A helicopter's two front legs are 20 x 2 mm tubes that crews push in by hand, and this part is the upper of two supports on each leg; it must stop the leg at its depth, let it in at one angle only, and take an M4 thumb screw across it. From the leg's axis, two plates lie 16 mm to either side, with M3 clearance holes 9.5 mm left and right and an M4 one on the axis; the tube's upper end has a notch 4.2 mm wide and 15 mm deep, 51° round from the thumb screw's tip, mirrored on the other side of the aircraft. The tube's 4.1 mm cross holes for that screw lie 5 mm above the notch's floor. A hard landing puts 540 N along the leg, 4.6 kN across it parallel to the plates and 3.8 kN toward a plate. Forty a year, and one pattern should serve both sides.

A block, 27 x 32 x 10 mm, fills the space between the plates, so the 3.8 kN goes straight into one of them. It is milled from 6061 plate. The 20.1 mm bore lets the tube slide by hand.

A tooth, 4 mm wide, stands 2.35 mm into the bore, a little more than the tube's wall. The notch bottoms on it: 540 N over 4 x 2 mm is 68 MPa. Round reliefs beside the tooth let a cutter finish its flanks. Both mouths of the bore are chamfered, since the block is simply turned over for the other side.

The thumb screw passes a 4.1 mm hole in one wall, crosses the leg and threads into the other. Beside those holes, 4.6 kN over two walls of 5.95 x 5.9 mm is 66 MPa. The drills for the two M3 threads in each face stop 1.4 mm short of the bore.

CAD program (build123d, mm):

```python
"""Keyed socket."""

from math import atan2, cos, degrees, radians, sin, tan
from build123d import *

PITCH = {3: 0.5, 4: 0.7, 5: 0.8, 6: 1.0}
THREAD = {3: 7, 4: 9.5}  # depth of blind threads
LEAD = 0.4
Y = Vector(0, 1, 0)
Z = Vector(0, 0, 1)
SIDES = (1, -1)
TUBE_D = 20
TUBE_PLAY = 0.1
RAKE = 25
SPLAY = 35
LEG_CLOCK = degrees(atan2(sin(radians(SPLAY)) * cos(radians(RAKE)), sin(radians(RAKE))))  # round the leg, from the thumb screw's tip to the notch
LEG_KEY, KEY_RELIEF = (4, 2), 2.2  # the upper socket's tooth
SOCKET_W, SOCKET_DEPTH, SOCKET_T, SOCKET_HOLES = 27, 32, 10, 19


def at(point, way, x=None):
    """A place whose z axis points that way."""
    return Location(Plane(Vector(point), x_dir=x, z_dir=way))


def outline(corners, radius=0):
    """A face through corners (x, y) or (x, y, radius)."""
    with BuildSketch() as sketch:
        turn = sum(a[0] * b[1] - a[1] * b[0] for a, b in zip(corners, corners[1:] + corners[:1]))
        Polygon(*[c[:2] for c in (corners if turn > 0 else corners[::-1])], align=None)
        for c in corners:
            if r := c[2] if len(c) > 2 else radius:
                fillet(sketch.vertices().sort_by_distance((c[0], c[1], 0))[0], r)
    return sketch.sketch


def turned(corners):
    """The half section (r, z) of a round piece."""
    return Plane.XZ * outline(corners)


def drilled(point, way, d, depth):
    add(Solid.make_cylinder(d / 2, depth, Plane(Vector(point), z_dir=way)), mode=Mode.SUBTRACT)


def lead_in(point, way, d):
    add(Solid.make_cone(d / 2 + LEAD, d / 2, LEAD, Plane(Vector(point), z_dir=way)), mode=Mode.SUBTRACT)


def tapped(point, way, size, depth=None):
    """A blind thread, with the tap drill two pitches deeper."""
    depth, r = depth or THREAD[size], (size - PITCH[size]) / 2
    floor = depth + 2 * PITCH[size]
    hole = revolve(turned([(0, 0), (size / 2, 0), (size / 2, depth), (r, depth), (r, floor), (0, floor + r / tan(radians(59)))]), Axis.Z, mode=Mode.PRIVATE)
    add(at(point, way) * hole, mode=Mode.SUBTRACT)


def corners_of(size):
    return [(i * size[0] / 2, k * size[1] / 2) for i in SIDES for k in SIDES]


toothed = True

bore = TUBE_D + TUBE_PLAY
with BuildPart() as part:
    with BuildSketch():
        RectangleRounded(SOCKET_W, SOCKET_DEPTH, 1)
        Circle(bore / 2, mode=Mode.SUBTRACT)
    extrude(amount=SOCKET_T / 2, both=True)
    lead_in((0, 0, SOCKET_T / 2), -Z, bore)
    for x, y in corners_of((SOCKET_HOLES, SOCKET_DEPTH)):
        tapped((x, y, 0), (0, -y, 0), 3)
    if toothed:
        lead_in((0, 0, -SOCKET_T / 2), Z, bore)
        with Locations(Rot(0, 0, -LEG_CLOCK) * Pos(0, TUBE_D / 2 - 0.3)):
            Box(LEG_KEY[0], 2 * LEG_KEY[1], SOCKET_T)
            with GridLocations(LEG_KEY[0] + KEY_RELIEF, 0, 2, 1):
                Cylinder(KEY_RELIEF / 2, SOCKET_T, mode=Mode.SUBTRACT)
        drilled((0, 0, 0), Y, 4, SOCKET_DEPTH / 2)
        drilled((0, 0, 0), -Y, 4.1, SOCKET_DEPTH / 2)

result = part.part
```
